- Closes the controller bay of a gripper and carries its only connector.
- It lies on the body's flat side, x = -26, which is 39 mm wide (y). The gripper's head begins at z = 85, measured from the mounting face.
- Fixed by M2 x 6 cap screws into threads 4.5 deep at y = ±14.5, z = 13.5 and 80.5.
- Controller board, 31 x 40 mm, centre z = 44.5, outer face at x = -24.6; its parts and plugs need 6 mm above that.
- M8 panel socket on y = 0, z = 71: 8 mm body with a flat 3.2 mm above its axis, reaching 6 mm inward. Its 10 mm nut is tightened from inside with a socket spanner. The plug pulls on it and must keep pointing down.
- Hands and trays brush past it. Dry room.
- 400 a year.

The board's parts need depth, and the socket needs a thin, firm wall. A 7 mm plate of 6061-T6, pocketed to a 2 mm wall, gives both; at 400 a year a mould would not pay. From the board's face to the pocket floor there are 6.4 mm.

The socket's hole is D-shaped with 0.05 mm of play, so the flat stops the socket turning and the plug keeps pointing down. Around it a round pocket of 17 mm makes room for a spanner on the 10 mm nut.

The outline is 39 x 76 mm, which takes the full width of the flat side and ends at the head. A 4 mm bevel all round leaves a step of only 3 mm to catch on a tray. The screw heads sit in seats 4.5 mm deep, below the bevel. The 2.5 mm left under them lets an M2 x 6 screw reach 3.5 mm into its thread.

The model, in build123d:

```python
"""Side cover."""

from collections import namedtuple
from build123d import *

BODY_X = 52
BEVEL = 3
SIDE = BODY_X / 2
LEAD_IN = 0.3  # chamfer of seams and hole mouths
CORNER_R = 3.5  # milled inside corners
SCREW_D = 8
LEAD = 1.5
COVER_W, COVER_H, COVER_T, COVER_BEVEL, COVER_Z = 39, 76, 7, 4, 47
COVER_X = -SIDE - COVER_T
COVER_PATTERN, COVER_SEAT = (29, 67), 4.5
COVER_WALL, COVER_ROOM = 2, (31, 61)
SOCKET_Z = 71
SOCKET_D = 8
SOCKET_FLAT, SPANNER_ROOM = 3.2, 17  # the flat keeps the plug's leg pointing to the base
PITCH = {2: 0.4, 2.5: 0.45, 3: 0.5, 4: 0.7, 5: 0.8, 6: 1, SCREW_D: LEAD}
DRILL_POINT = 0.3  # height of a 118 degree point, in diameters
RIGHT = (1, 0, 0)
LEFT = (-1, 0, 0)
BACK = (0, 1, 0)
Holes = namedtuple("Holes", "kind d depth at way through mouth", defaults=(False, LEAD_IN))


def corners(a, b):
    return [(-a, -b), (a, -b), (a, b), (-a, b)]


COVER_SCREWS = [(y, COVER_Z + z) for y, z in corners(COVER_PATTERN[0] / 2, COVER_PATTERN[1] / 2)]
COVER_HOLES = Holes("drill", 2.4, COVER_T, [(COVER_X, y, z) for y, z in COVER_SCREWS], RIGHT, True, 0)
COVER_SEATS = Holes("flat", 4.2, COVER_SEAT, COVER_HOLES.at, RIGHT, mouth=0)


def pilot(holes):
    """Size and full depth of the drill that goes ahead of a tap or reamer."""
    if holes.kind == "tap":
        pitch = PITCH[holes.d]
        return round(holes.d - pitch, 2), holes.depth + (1.6 if holes.mouth == 0 else 3) * pitch
    if holes.kind == "ream":
        return round(holes.d - 0.2, 1), holes.depth + 0.6
    return holes.d, holes.depth


def drill(*sets):
    """Hole feature: cuts each set of holes, with mouth chamfer and drill point, from the part being built."""
    for holes in sets:
        r, (core, deep) = holes.d / 2, pilot(holes)
        section = [(0, 0), (r + holes.mouth, 0), (r, holes.mouth), (r, holes.depth)]
        if holes.through or holes.kind == "flat":
            section += [(0, holes.depth)]
        else:
            section += [(core / 2, holes.depth), (core / 2, deep), (0, deep + DRILL_POINT * core)]
        for mouth in holes.at:
            revolve(Plane(mouth, z_dir=holes.way) * half_section(section), Axis(mouth, holes.way), mode=Mode.SUBTRACT)


def half_section(points):
    """A turned section through (radius, z) points."""
    with BuildSketch(Plane.XZ) as sketch:
        Polygon(*dict.fromkeys(points), align=None)
    return sketch.sketch


def panel(plane, u, v, r=CORNER_R):
    """A rectangle with round corners; u and v are each a centred width or a (from, to) pair."""
    (u0, u1), (v0, v1) = (s if isinstance(s, tuple) else (-s / 2, s / 2) for s in (u, v))
    with BuildSketch(plane) as sketch:
        with Locations(((u0 + u1) / 2, (v0 + v1) / 2)):
            Rectangle(u1 - u0, v1 - v0)
        if r:
            fillet(sketch.vertices(), r)
    return sketch.sketch


def disc(z, d):
    with BuildSketch(Plane.XY.offset(z)) as sketch:
        Circle(d / 2)
    return sketch.sketch


def socket_section(plane, play=0.0):
    """The socket's threaded body with its flat."""
    with BuildSketch(plane) as sketch:
        Circle(SOCKET_D / 2 + play)
        with Locations((0, SOCKET_FLAT + play)):
            Rectangle(SOCKET_D, SOCKET_D, align=(Align.CENTER, Align.MIN), mode=Mode.SUBTRACT)
        fillet(sketch.vertices().group_by(Axis.Y)[-1], 1.3)
    return sketch.sketch


def cover_outline():
    with BuildSketch(Plane.YZ.offset(-SIDE)) as sketch:
        with Locations((0, COVER_Z)):
            Rectangle(COVER_W, COVER_H)
        chamfer(sketch.vertices(), BEVEL)
    return sketch.sketch


COVER_POCKET = panel(Plane.YZ.offset(COVER_X + COVER_WALL), COVER_ROOM[0], (COVER_Z - COVER_ROOM[1] / 2, COVER_Z + COVER_ROOM[1] / 2), 5)
SOCKET_FLOOR = Plane((COVER_X + COVER_WALL, 0, SOCKET_Z), x_dir=BACK, z_dir=RIGHT)
SPANNER_POCKET, SOCKET_HOLE = SOCKET_FLOOR * disc(0, SPANNER_ROOM), socket_section(SOCKET_FLOOR, 0.05)

with BuildPart() as cover:
    extrude(cover_outline(), COVER_T, dir=LEFT)
    chamfer(cover.faces().sort_by(Axis.X)[0].edges(), COVER_BEVEL)
    for pocket in (COVER_POCKET, SPANNER_POCKET):
        extrude(pocket, COVER_T, dir=RIGHT, mode=Mode.SUBTRACT)
    extrude(SOCKET_HOLE, COVER_WALL, dir=LEFT, mode=Mode.SUBTRACT)
    drill(COVER_HOLES, COVER_SEATS)

result = cover.part
```
